To suit dies of different thickness, our rear platen moves along four tie bars on four driven nuts. Design the nut; 240 a year are needed.

Datum: the rear face of a bronze thrust washer, 203 mm outside and 124 mm inside, on which the nut bears. Distances in mm run rearward.

- Tie bar: steel, M120x6, greased.
- Ring gear: module 5, 20 degrees, 194 teeth, from 125 to 175; its axis is 579.8 from the bar's. It turns all four nuts together.
- Housing: bore 204. Its floor at 260.3 keeps the nut against the washer, and has a 130 opening for the bar.

With the clamp shut, the nut stands still and holds 1,000 kN, 200,000 times a year. It turns only with the clamp open, at half a turn a second. If one nut sticks, the gear can put 5.6 kN on its teeth.

This nut is a screw nut, a thrust bearing and a gear at once. I turn it from hollow cast bar in GJS-600 and hob the teeth. The iron's graphite helps it turn on the steel thread without seizing.

The gear's centre distance sets 38 teeth. They are 54 mm long, 2 mm over the ring gear on each side, and their 200 mm tips clear the housing's bore. With all 5.6 kN on one nut, the tooth root sees about 5,600 / (50 x 5) x 2.4 = 54 MPa. Beside the teeth the body is 170 mm, below their 177.5 mm root, so the hob runs out freely.

The bearing end has a 195 mm collar. On the washer it gives 1,000 kN / 16,600 mm² = 60 MPa, where the bare body would give 105.

The thread is 165 mm long, which puts 31 MPa on its flanks. Behind it the bore opens to 124 mm. The body runs on to 260 mm, 0.3 mm short of the housing's floor.

CAD program (CadQuery, mm):

```python
"""Height nut."""

from math import acos, cos, degrees, pi, radians, sin, tan
import cadquery as cq


def polar(r, angle, about=(0, 0)):
    return (about[0] + r * cos(radians(angle)), about[1] + r * sin(radians(angle)))


BAR_D = 120
BAR_THREAD = BAR_D
REAR_T = 370
MODULE = 5
BACKLASH = 0.4
NUT_TEETH = 38
GEAR_W = 50
NUT_SEAT = -235
THRUST_T = 10
NUT_L = 260
NUT_THREAD_L = 165


def gear(teeth, a, b):
    """An involute spur gear from a to b, 20 degrees, with a tooth on the first axis."""
    pitch = MODULE * teeth / 2
    base, root, tip = pitch * cos(radians(20)), pitch - 1.25 * MODULE, pitch + MODULE
    involute = lambda r: tan(acos(base / r)) - acos(base / r)
    half = lambda r: degrees((pi * MODULE / 2 - BACKLASH) / (2 * pitch) + involute(pitch) - involute(max(r, base)))
    foot = max(base, root + 0.4 * MODULE)  # where the flank leaves the root's fillet
    flare = lambda r: degrees(MODULE / 4 / root) * ((foot - r) / (foot - root)) ** 3 if r < foot else 0
    at = lambda r, side, k: polar(r, 360 * k / teeth + side * (half(r) + flare(r)))
    fillet = (2 * root + foot) / 3

    profile = cq.Workplane("XY", origin=(0, 0, a)).moveTo(*at(root, -1, 0))
    for k in range(teeth):
        if k:
            profile = profile.lineTo(*at(root, -1, k))
        profile = (
            profile
            .threePointArc(at(fillet, -1, k), at(foot, -1, k))
            .threePointArc(at(pitch, -1, k), at(tip, -1, k))
            .lineTo(*at(tip, 1, k))
            .threePointArc(at(pitch, 1, k), at(foot, 1, k))
            .threePointArc(at(fillet, 1, k), at(root, 1, k))
        )
    return profile.close().extrude(b - a)


def revolved(profile):
    """Revolves corners (radius, level) about the Z axis."""
    return cq.Workplane("XZ").polyline(profile).close().revolve(360, (0, 0, 0), (0, 1, 0))


NUT_TEETH_Z = [REAR_T + NUT_SEAT - THRUST_T + z for z in (-2, GEAR_W + 2)]


def make_height_nut():
    lead = 2
    body = revolved([
        (0, 0),
        (195 / 2 - lead, 0),
        (195 / 2, lead),
        (195 / 2, 40),
        (170 / 2, 40),
        (170 / 2, NUT_L - lead),
        (170 / 2 - lead, NUT_L),
        (0, NUT_L),
    ])
    bore = revolved([
        (0, 0),
        (BAR_THREAD / 2 + 1, 0),
        (BAR_THREAD / 2, 1),
        (BAR_THREAD / 2, NUT_THREAD_L),
        (BAR_THREAD / 2 + 2, NUT_THREAD_L + 2),
        (BAR_THREAD / 2 + 2, NUT_L),
        (0, NUT_L),
    ])
    return body.union(gear(NUT_TEETH, *NUT_TEETH_Z)).cut(bore)


result = make_height_nut()
```
